This is the bright ring round the front of a grill's control knob. It covers the edge of the plastic body and takes the knocks.

Requirements, measured from the body's front face along the knob's axis:

- The body is translucent polycarbonate, 24.0 mm in radius at its front face, and widens backwards by 1.5° a side.
- A ribbed rubber grip begins 16 mm behind the face; its ribs reach a radius of 27.8 mm there.
- A metal disc of 19.5 mm radius lies flush in the face and must stay visible.
- The ring is fixed for good, with no visible fastener.
- It is turned by wet and greasy fingers, outdoors, and should match other chromed parts.
- 12,000 a year, six per grill.

The body's cone suggests the shape. A ring with the same 1.5° taper slides on from the front, and the taper doubles as draft for a casting. I leave 0.12 mm all round for glue, so there is no fastener to see.

A lip 1 mm thick reaches in to a radius of 23 mm. It covers the outer 1 mm of the plastic face and stops the ring at the right depth, yet stays 3.5 mm clear of the disc. The ring runs back 9 mm from the face and ends 7 mm before the grip. Its outside radius of 28 mm lies level with the ribs, and the front edge is rounded to 2.2 mm for the fingers.

With 12,000 a year a die pays, while turning from bar would cut away most of the metal. So it is die-cast zinc, with a wall of about 3.5 mm, tumbled and chromed.

The model, in CadQuery:

```python
"""Knob rim. z = 0 on the control panel, pointing forward; the body's front face is at z = KNOB_H."""

from math import radians, tan
import cadquery as cq

RIM_Z = 46
KNOB_H = 55
CORE_R = 24
DRAFT = 1.5


def core_radius(z):
    return CORE_R + (KNOB_H - z) * tan(radians(DRAFT))


top = KNOB_H + 1
result = (
    cq.Workplane("XZ")
    .polyline([
        (core_radius(RIM_Z) + 0.12, RIM_Z),
        (28, RIM_Z),
        (27.6, top),
        (CORE_R - 1, top),
        (CORE_R - 0.95, KNOB_H),
        (CORE_R + 0.12, KNOB_H),
    ])
    .close()
    .revolve(360, (0, 0, 0), (0, 1, 0))
    .faces(">Z")
    .edges(cq.selectors.RadiusNthSelector(-1))
    .fillet(2.2)
)
```
